A turning cam pulls each end of a boat's hatch shut by running under the edge of the deck. That edge is a 3 mm ASA ledge only 10 mm wide, and the cam would wear it. Design the piece that the cam runs on instead.

Datum: the latch's upright axis. The ledge spans 30 to 40 mm from it, measured along the hull. The cam's shoe sweeps between radii of 32 and 39 mm and passes under the ledge over about 25 mm to either side of the hull's centreline. When shut, its flat top lies 2.2 mm below the ledge's underside at the centreline. That underside is hollow, to a radius of about 688 mm across the hull. The cam pushes up with 60 N and is turned by hand. Salt water drips on it. Yearly need: 80.

The cam needs a hard, smooth track that does not rust, so this is a 316 strip, laser cut, tumbled to break the edge that the cam meets, and passivated.

It is 10 mm wide, like the ledge, and so covers the cam's 32 to 39 mm track. At 60 mm long it reaches 5 mm past the sweep on each side, so the cam never catches an end. The corners have a 2 mm radius.

The strip stays flat under a hollow ledge. Over 60 mm the hollow is 30² / (2 x 688) = 0.65 mm deep, so the strip touches near its ends and adhesive fills the middle. That leaves 1.5 mm of the 2.2 mm for the steel. Spread over 600 mm², 60 N puts only 0.1 MPa on the ledge. No bending and no screw holes through the deck are needed.

The part in FreeCAD (millimetres):

```python
"""Latch keeper. x runs across the hull and z up. The origin is the middle of the face that the cam runs on, 35 mm along the hull from the latch's axis."""

import FreeCAD as App
import Part
from FreeCAD import Vector

LEDGE = 10
KEEPER = (60, LEDGE, 1.5)

thick = KEEPER[2]

flat = Part.makeBox(*KEEPER, Vector(-KEEPER[0] / 2, -KEEPER[1] / 2, 0))
corners = [e for e in flat.Edges if e.BoundBox.ZLength > thick / 2]

result = flat.makeFillet(2, corners)
Part.show(result)
```
